This plate closes one end of a linear stage, holds the lead screw's thrust bearings in line with the guide, and stops the carriage. Measured from the screw's axis, the stage body is 65 mm wide and reaches from 22 mm below to 4.5 above, with a groove 2 mm deep along each side from 14.5 to 6 below, and M3 threads at (±28.5, −18) and (±28.5, +0.5); two 4 mm guide rods project 3.5 mm from it at (±24.7, −5); the bearings are a pair 12 mm across and 8 mm long together, with up to 240 N of thrust either way; and three screws of the lead nut, on a 19.05 mm circle at 30, 150 and 270 degrees, must be reached with a 2 mm key when the carriage touches the plate. The carriage's end is 65 mm wide and reaches from 5.5 to 14 mm above the axis. Tools may overhang at 14 mm above the axis, the place is dry and clean, and 450 are needed a year.

The bearings set the thickness: a 1 mm shoulder, 8 mm of bearings, 3.2 mm for a threaded retaining ring and a 0.5 mm recess across the outer face make 12.7 mm. The plate is milled from 6061. Seat, shoulder and M13 × 0.5 thread are cut in one set-up from the outer face, so the ring clamps squarely. Thrust alone shears the shoulder at 240 N / (π × 12 × 1 mm²) = 6 MPa. The ring, tightened to 2 N m, clamps with about 1,000 N at a friction of 0.15; both together make 1,240 N / 37.7 mm² = 33 MPa, a fifth of the 160 MPa at which 6061-T6 yields in shear.

The guide rods serve as dowels. One enters a reamed hole, the other a slot 5 mm long, so the plate locates on the guide without fighting the rods' spacing.

Three 3 mm holes let the key through to the nut. The M3 heads are sunk 3.35 mm. The top lies 13 mm above the axis, 1 mm under an overhanging tool. Two M6 threads in the face and two M3 in the top are spare.

The model, in CadQuery:

```python
"""Far plate. Holds the bearing pair between a shoulder and the retainer; z = 0 lies on the body."""

import math
import cadquery as cq

PITCH = {1.6: 0.35, 2: 0.4, 2.5: 0.45, 3: 0.5, 4: 0.7, 6: 1.0, 13: 0.5}
CLEAR = {1.6: 1.8, 2: 2.4, 2.5: 2.9, 3: 3.4, 6: 6.6}
RUN_OUT = 3
LEAD_IN = 0.3
REAM_STOCK, REAM_SHORT = 0.2, 0.5  # a blind reamed hole is drilled this much smaller and deeper
M3_CBORE, M3_CBORE_DEEP = 6, 3.35
GRID = 25  # between the two M6 threads in the face
WIDTH = 65
GROOVE_LOW, GROOVE_HIGH, GROOVE_DEEP = 7.5, 16, 2
AXIS_H = 22
ROD_D, ROD_X, ROD_H = 4, 24.7, 17  # hardened shafting, h6
ROD_SOCKET = 4
ROD_SLOT_L = 5
ROD_SLOT_R = 1.6
END_SCREW_X, END_SCREW_H = 28.5, (4, 22.5)
FAR_T, FAR_H = 12.7, 35
BAND_LOW, BAND_HIGH, BAND_DEEP = 8.5, 29, 0.5
FAR_MOUNT_H, FAR_TOP_X, TOP_THREAD = 16.5, 23, 4
NUT_KEY_HOLE = 3  # lets a 2 mm key through to each screw of the lead nut
BEARING_D = 12
BEARING_W = 4
SHOULDER_BORE, SHOULDER_T = 10, 1
RETAINER_D = 13
SEAT_RELIEF = 0.8
NUT_CIRCLE = 19.05
BEARING_END = SHOULDER_T + 2 * BEARING_W
RETAINER_T = FAR_T - BAND_DEEP - BEARING_END


def polar(radius, angle):
    return radius * math.cos(math.radians(angle)), radius * math.sin(math.radians(angle))


def three(radius):
    return [polar(radius, angle) for angle in (30, 150, 270)]


END_SCREWS = [(x, h - AXIS_H) for x in (-END_SCREW_X, END_SCREW_X) for h in END_SCREW_H]
FAR_MOUNTS = [(x, FAR_MOUNT_H - AXIS_H) for x in (-GRID / 2, GRID / 2)]
DATUM_ROD, FREE_ROD = (ROD_X, ROD_H - AXIS_H), (-ROD_X, ROD_H - AXIS_H)
NUT_SCREWS = three(NUT_CIRCLE / 2)


def both_sides(right):
    return right + [(-x, y) for x, y in reversed(right)]


SIDE_NOTCH = [(WIDTH / 2, GROOVE_LOW - 0.5 - AXIS_H), (WIDTH / 2 - GROOVE_DEEP, GROOVE_LOW + 1.5 - AXIS_H),
              (WIDTH / 2 - GROOVE_DEEP, GROOVE_HIGH - 1 - AXIS_H), (WIDTH / 2, GROOVE_HIGH + 1 - AXIS_H)]
SIDE_NOTCH_R = 2.5


def end_plate_outline(height):
    return both_sides([(WIDTH / 2, -AXIS_H), *SIDE_NOTCH, (WIDTH / 2, height - AXIS_H)])


def on_face(part, z, points):
    """Places for holes in the face at height z that looks up."""
    return part.copyWorkplane(cq.Workplane("XY", origin=(0, 0, z))).pushPoints(points)


def blind_thread(part, face, points, d, deep, run_out=None):
    part = part.copyWorkplane(face).pushPoints(points).hole(d, deep)
    return part.copyWorkplane(face).pushPoints(points).hole(d - PITCH[d], deep + (run_out or RUN_OUT * PITCH[d]))


def blind_seat(x, y, d, deep):
    """A reamed bore, up from z = 0, with its lead-in; it ends in its drill's point."""
    r = (d - REAM_STOCK) / 2
    end = deep + REAM_SHORT
    return (
        cq.Workplane("XZ", origin=(x, y, 0))
        .polyline([(0, 0), (d / 2 + LEAD_IN, 0), (d / 2, LEAD_IN), (d / 2, deep), (r, deep), (r, end),
                   (0, end + r * math.tan(math.radians(20)))])
        .close()
        .revolve(360, (0, 0), (0, 1))
    )


plate = (
    cq.Workplane("XY")
    .polyline(end_plate_outline(FAR_H))
    .close()
    .extrude(FAR_T)
    .edges("|Z")
    .filter(lambda e: abs(abs(e.Center().x) - (WIDTH / 2 - GROOVE_DEEP)) < 0.01)
    .fillet(SIDE_NOTCH_R)
)
band = cq.Workplane("XY", origin=(0, BAND_LOW - AXIS_H, FAR_T - BAND_DEEP)).box(
    WIDTH, BAND_HIGH - BAND_LOW, BAND_DEEP, centered=(True, False, False)
)
plate = plate.cut(band)

plate = on_face(plate, FAR_T, [(0, 0)]).hole(SHOULDER_BORE)
band_face = cq.Workplane("XY", origin=(0, 0, FAR_T - BAND_DEEP))
plate = blind_thread(plate, band_face, [(0, 0)], RETAINER_D, RETAINER_T, SEAT_RELIEF)
plate = on_face(plate, BEARING_END - SEAT_RELIEF, [(0, 0)]).cskHole(
    BEARING_D, RETAINER_D - PITCH[RETAINER_D], 90, depth=2 * BEARING_W - SEAT_RELIEF
)

# An H7 hole on the datum rod and a slot on the other put an end plate's bore in line with the guide.
rod_slot = (
    cq.Workplane("XY")
    .center(*FREE_ROD)
    .rect(ROD_SLOT_L, ROD_D)
    .extrude(ROD_SOCKET)
    .edges("|Z")
    .fillet(ROD_SLOT_R)
)
plate = plate.cut(blind_seat(*DATUM_ROD, ROD_D, ROD_SOCKET)).cut(rod_slot)

plate = on_face(plate, FAR_T, END_SCREWS).cboreHole(CLEAR[3], M3_CBORE, M3_CBORE_DEEP)
plate = on_face(plate, FAR_T, FAR_MOUNTS).hole(6)
plate = on_face(plate, FAR_T, NUT_SCREWS).hole(NUT_KEY_HOLE)

top_face = cq.Workplane("ZX", origin=(0, FAR_H - AXIS_H, FAR_T / 2))
plate = blind_thread(plate, top_face, [(0, -FAR_TOP_X), (0, FAR_TOP_X)], 3, TOP_THREAD)

result = plate
```
